- A sliding motor plate is drawn back by an M3 screw to tension a belt. This part is the fixed point that the screw's head pulls against.
- Datum: the motor's axis on the deck's top; x points away from the belt.
- Plate: its rear edge lies at x 23 in use and at 25 when fully back. The M3 thread in that edge is on the centre line, 3 above the deck.
- Deck: two M3 threads at x 30.4, y ±8.
- Cover: its inside is at x 40.4. The screw's head, 5.5 across and 3 long, must fit in front of it. The cover is off during adjustment.
- Load: 40 N along x, from two belt spans of 20 N, plus the plate's friction.
- Make 300 a year for a clean-room machine.

The load is small and every face is flat, so a piece sawn from aluminium 6061-T6 bar with three drilled holes does the job. It is tumbled.

- **Section:** 8 x 8. It stands from x 26.4 to 34.4, which leaves 1.4 to the plate when that is fully back. The tension screw's head ends 3 before the cover.
- **Tension hole:** 3.4 across and 3 above the deck, in line with the plate's thread, so the screw pulls straight. Its head bears on 14.7 mm², and 40 / 14.7 = 2.7 MPa doesn't mark aluminium.
- **Fixing holes:** two of 3.4 at y ±8, one on each side of the pull, so the block can't twist. They leave 4.6 of metal to the tension hole.
- **Length:** 24, which puts 2.3 of metal outside each fixing hole.

The pull acts only 3 above the deck, so it tips the block with just 40 x 3 = 120 N mm.

The model, in CadQuery:

```python
"""Tension block. The tension screw's head bears on it. Origin: the middle of the underside."""

import cadquery as cq

clear_d = {3: 3.4, 4: 4.5, 5: 5.5}
plate_t = 6
block_l = 24
block_t = 8
block_screw_y = 8

block_holes = [(0, -block_screw_y), (0, block_screw_y)]

block = (
    cq.Workplane("XY")
    .box(block_t, block_l, block_t, centered=(True, True, False))
    .faces(">Z")
    .workplane()
    .pushPoints(block_holes)
    .hole(clear_d[3])
    .copyWorkplane(cq.Workplane("YZ", origin=(block_t / 2, 0, plate_t / 2)))
    .hole(clear_d[3])
)

result = block
```
